A small robot's wheel has to slip on its axle when the robot is blocked. The wheel's flat ABS web, 2.4 thick, is squeezed between a sprung washer on its outer side and this collar on its inner side.

The collar is fixed to the axle where that is 4 mm thick, and stops against a shoulder where the axle grows to 5 mm. That shoulder is level with the web's inner face, our datum. The web's bore opens to 5.6 at this face, and the wheel's rim leaves a recess 15.4 across. A fixed wall stands 3.05 mm from the datum and must not be touched.

The spring presses with 4 N. Of the wheel's 6.6 mN m of slip torque, the collar's face should supply 3 to 4. It slips dry, often but briefly, in floor dust. Quantity: 200,000 a year.

Slip torque is force times friction times mean radius, and the radius and this face's material are mine to choose. A face 12 mm across, bearing outward from the 5.6 opening, has a mean radius of 4.6. With a friction of about 0.19 for acetal on ABS, 4 N x 0.19 x 4.6 mm = 3.5 mN m, in the middle of the range. The friction is an estimate, to be tested with dust on the face.

Acetal slides on ABS without grease, and grease would upset the torque. The bore is 3.95, a 0.05 press on the axle. Pushed home on the shoulder, the collar sets the clutch's position by itself.

A length of 2.6 gives the press fit as much hold as the room allows and stays 0.45 off the fixed wall. Both ends are alike, with 0.2 lead-ins, so it goes on either way round. It is moulded with the gate on its edge, which keeps both faces flat.

The part in build123d (millimetres):

```python
"""Clutch collar. Pressed against the axle's shoulder, which sets the spring's length."""

from math import radians, tan
from build123d import *

CUT = Mode.SUBTRACT
DRAFT = 1.0
PRESS = 0.05
COLLAR_SEAT_D = 4
COLLAR_D = 12
COLLAR_L = 2.6


def lean(height, angle=DRAFT):
    return height * tan(radians(angle))


def pin(d, z0, z1, draft=0.0, mode=Mode.ADD):
    """A round boss or hole, d across at z0 and narrowing toward z1, at the current locations."""
    low, high = (d / 2, d / 2 - lean(abs(z1 - z0), draft))[:: 1 if z1 > z0 else -1]
    with Locations((0, 0, (z0 + z1) / 2)):
        Cone(low, high, abs(z1 - z0), mode=mode) if draft else Cylinder(low, abs(z1 - z0), mode=mode)


def lead_in(d, z, into, size=0.3):
    """A chamfer on the mouth of a hole that runs from z upward (into = 1) or downward (-1)."""
    pin(d + 2 * size, z, z + into * (size + 0.05), 45, CUT)


def bore(d, z0, z1, size=0.3):
    """A hole right through, with a lead-in at each end."""
    pin(d, z0, z1, mode=CUT)
    lead_in(d, z0, 1, size)
    lead_in(d, z1, -1, size)


with BuildPart() as collar:
    pin(COLLAR_D, 0, COLLAR_L)
    bore(COLLAR_SEAT_D - PRESS, 0, COLLAR_L, 0.2)

result = collar.part
```
